Four M3 × 10 button-head screws hold a drone's motor onto a plastic pad from below, and the pad gets warm in flight. This piece lies between the screw heads and the pad, so that the heads do not sink in and the motor stays tight; 40 are needed a year. The pad is 36 mm across and 4.6 mm thick, with an 8 mm hole in its centre. Two opposite screws sit 8 mm from the centre and the other two, at right angles to them, 9.5 mm. The heads are 5.7 mm across and 1.65 mm high, and the ground is 4 mm below the pad when the aircraft has landed. The motor's threads are 4 mm deep, and no screw may pass through them.

Under their heads alone, the screws would press on about 66 mm² of warm plastic. A disc of 27 mm spreads this over some 490 mm², seven times as much, and reaches past the outermost heads by 1.1 mm.

It is 6061 aluminium, stiff and light at about 2.6 g. Laser cutting gives outline and all holes in one pass with no tooling, and tumbling takes the burrs off.

Thickness is held from two sides. The ground leaves 4 - 1.65 = 2.35 mm at most. The screws set the least: an M3 × 10 screw may be up to 10.29 mm long, and under a disc of 1.5 mm the tip of such a screw would come 0.19 mm through the threads. With 2 mm, the longest screw reaches 3.69 mm into the 4 mm of thread and a nominal one 3.4 mm. It also leaves 0.35 mm between heads and ground.

The screw holes are 3.4 mm, and the centre hole continues the pad's.

CAD program (FreeCAD, mm):

```python
"""Motor plate."""

import math

import FreeCAD as App
import Part
from FreeCAD import Vector

M3_CLEAR = 3.4
PLATE_D, PLATE_T = 27, 2  # spreads the motor screws' load under the pad, and keeps the longest screw within the motor's threads
FOOT_HOLES = ((8, 45), (9.5, 135), (8, 225), (9.5, 315))  # radius, angle
CLIP_RELIEF = 8


def foot_holes():
    return [(r * math.cos(math.radians(a)), r * math.sin(math.radians(a))) for r, a in FOOT_HOLES]


plate = Part.makeCylinder(PLATE_D / 2, PLATE_T)
holes = [Part.makeCylinder(CLIP_RELIEF / 2, PLATE_T + 2, Vector(0, 0, -1))]
for x, y in foot_holes():
    holes.append(Part.makeCylinder(M3_CLEAR / 2, PLATE_T + 2, Vector(x, y, -1)))
plate = plate.cut(holes)

result = plate
Part.show(result)
```
